Design the rim of an 85 mm robot wheel. Positions run outward from the wheel's middle plane.

- Drive: a brass hexagon, 12 mm across flats and 6.5 mm long, ends at 10 mm. It has an M4 centre thread. Behind it is an 11.5 mm round body.
- Wheel screw: M4 × 8, head 8 mm wide and 3.1 mm high. It must enter the thread by 6 mm and stay behind the rim's outer face.
- Tyre: two glued beads, 58.4 mm bore, each lying from 13.3 to 15.5 mm either side of the middle. Outside them the tyre fits round a 62 mm diameter.
- A foam ring, 23.5 mm wide with the same bore, lies between the beads.
- The robot's side wall is 21 mm inward of the middle.
- Loads: 0.49 N m drive, 38 N radial, and a 70 N sideways knock at the edge.
- Yearly need: 8,000.

Eight thousand a year pays for a mould. ABS is a tough plastic and takes chrome plating well. The mould opens along the axle, with 0.7 degrees of draft. The five windows and the screw hole have the same draft and widen toward the robot; straight walls would drag on the mould's core as the rim comes off. Two slides form the tyre bed.

The rim is 36 mm wide. On each side a 2.5 mm lip and a 1.2 mm rib hold the bead between them in a 2.2 mm groove.

The hexagon socket is 12.2 mm across flats at its floor and 5.5 mm deep. At 0.49 N m each face carries about 39 N, or 2 to 3 MPa on average. The screw clamps a 2 mm floor, which leaves its 6 mm in the thread. Its head sits in a cup, 2.9 mm behind the outer face.

Five windows leave spokes 6.5 mm wide at the narrowest. A 1 mm rib behind each spoke and a gusset at the hub stiffen them. The sideways knock remains to be tested.

The part in CadQuery (millimetres):

```python
"""Rim."""

import math
import cadquery as cq

HEX_AF = 12
M4_CLEAR = 4.3
RIM_W, LIP_R, LIP_T, SEAT_R, BARREL_R = 36, 31, 2.5, 29.2, 27.4
BEAD_W, BEAD_RIB_R, BEAD_RIB_T = 2.2, 30.7, 1.2
BEAD_Z = RIM_W / 2 - LIP_T - BEAD_W
LIP_STEPS = [(29.5, RIM_W / 2), (29.2, 16.7), (27.9, 16.5)]
DISH = [(BARREL_R, 14.2), (19.8, 11.7), (18, 9.5), (12, 9.5), (6.8, 12)]  # window ring, wall, flat centre, hub cone
DISH_BACK = [(9.2, 8.8), (11.5, 7.5), (18.9, 7.5), (20.8, 9.9), (BARREL_R, 12.1)]
CUP_R, CUP_BORE_R, CUP_Z, WHEEL_SEAT_Z = 6.3, 4.8, 14.2, 12
SOCKET_Z, SOCKET_L, SOCKET_R, SOCKET_PLAY, DRAFT = 10, 5.5, 8.7, 0.2, 0.7
SPOKES, WINDOW_R, WINDOW_W, WINDOW_ARC = 5, 23.8, 6.8, 40
RIB_T, RIB_Z = 1, 1  # a rib behind each spoke, deepest at the barrel
GUSSET_R, GUSSET_W, GUSSET_H = 12.8, 4.4, 2.2

face, slope = RIM_W / 2, math.tan(math.radians(DRAFT))
mouth_z, rib_z = SOCKET_Z - SOCKET_L, BEAD_Z - BEAD_RIB_T
bed = [(SEAT_R, rib_z), (BEAD_RIB_R, rib_z), (BEAD_RIB_R, BEAD_Z), (SEAT_R, BEAD_Z), (SEAT_R, face - LIP_T), (LIP_R, face - LIP_T), (LIP_R, face - 0.4), (LIP_R - 0.4, face)]
barrel_end = BARREL_R + slope * (DISH_BACK[-1][1] + face)

rib_section = [
    (SOCKET_R - 0.5, mouth_z + 0.3),
    (SEAT_R - 0.5, RIB_Z),
    *[(r, z + 0.5) for r, z in reversed([*DISH_BACK[1:], (SEAT_R - 0.5, DISH_BACK[-1][1])])],
    (SOCKET_R - 0.5, SOCKET_Z),
]
ribs = (
    cq.Workplane("XY", origin=(0, 0, RIB_Z))
    .polarArray((CUP_R + SEAT_R) / 2, 180 / SPOKES, 360, SPOKES)
    .rect(SEAT_R - CUP_R, RIB_T)
    .extrude(face - RIB_Z, taper=-DRAFT)
    .intersect(cq.Workplane("XZ").polyline(rib_section).close().revolve(360, (0, 0, 0), (0, 1, 0)))
)


def window_outline(height):
    w = WINDOW_W / 2 - slope * height
    inner, outer = WINDOW_R - w, WINDOW_R + w
    c, s = math.cos(math.radians(WINDOW_ARC / 2)), math.sin(math.radians(WINDOW_ARC / 2))
    cap_x, cap_y = WINDOW_R * c - w * s, WINDOW_R * s + w * c
    return (
        cq.Workplane("XY", origin=(0, 0, mouth_z + height))
        .moveTo(inner * c, -inner * s)
        .threePointArc((inner, 0), (inner * c, inner * s))
        .threePointArc((cap_x, cap_y), (outer * c, outer * s))
        .threePointArc((outer, 0), (outer * c, -outer * s))
        .threePointArc((cap_x, -cap_y), (inner * c, -inner * s))
        .close()
        .val()
    )


# the draft narrows it toward the show side
window = cq.Workplane(obj=cq.Solid.makeLoft([window_outline(height) for height in (0, face)]))

profile = [
    *[(r, -z) for r, z in reversed(bed)], *bed, *LIP_STEPS, *DISH,
    (CUP_R, CUP_Z), (CUP_BORE_R + 0.2, CUP_Z), (CUP_BORE_R, WHEEL_SEAT_Z), (M4_CLEAR / 2, WHEEL_SEAT_Z),
    (M4_CLEAR / 2 + slope * (WHEEL_SEAT_Z - mouth_z), mouth_z), (SOCKET_R, mouth_z), *DISH_BACK,
    (barrel_end, 1 - face), (barrel_end + 1, -face),
]
section = cq.Sketch().polygon([*profile, profile[0]])
for corners, radius in (
    ((*DISH[1:], *DISH_BACK[1:4]), 1.5),
    ((DISH[0], DISH_BACK[0], DISH_BACK[-1]), 0.8),
    ((bed[0], (SEAT_R, -rib_z), (CUP_BORE_R, WHEEL_SEAT_Z)), 0.5),
):
    section = (
        section.reset()
        .vertices()
        .filter(lambda v: any(math.dist(v.toTuple()[:2], p) < 0.01 for p in corners))
        .fillet(radius)
    )
section.reset()

rim = cq.Workplane("XZ").placeSketch(section).revolve(360, (0, 0, 0), (0, 1, 0)).union(ribs)

# small gussets round the hub, in line with the spokes
gusset = (
    cq.Workplane("XY", origin=(0, 0, DISH[3][1] - 0.1))
    .polyline([(CUP_R - 0.5, 0.7), (CUP_R - 0.5, -0.7), (GUSSET_R, -GUSSET_W / 2), (GUSSET_R, GUSSET_W / 2)])
    .close()
    .extrude(GUSSET_H, taper=14)
)
for i in range(SPOKES):
    rim = rim.union(gusset.rotate((0, 0, 0), (0, 0, 1), (i + 0.5) * 360 / SPOKES))
    rim = rim.cut(window.rotate((0, 0, 0), (0, 0, 1), i * 360 / SPOKES))

mouth_af = HEX_AF + SOCKET_PLAY + 2 * slope * SOCKET_L
socket = (
    cq.Workplane("XY", origin=(0, 0, mouth_z))
    .polygon(6, mouth_af / math.cos(math.pi / 6))
    .extrude(SOCKET_L, taper=DRAFT)
)
rim = (
    rim.cut(socket)
    .edges("%LINE")
    .filter(lambda e: abs(e.Center().z - mouth_z) < 0.01 and e.Length() > HEX_AF / 2)
    .chamfer(0.4)
)

result = rim
```
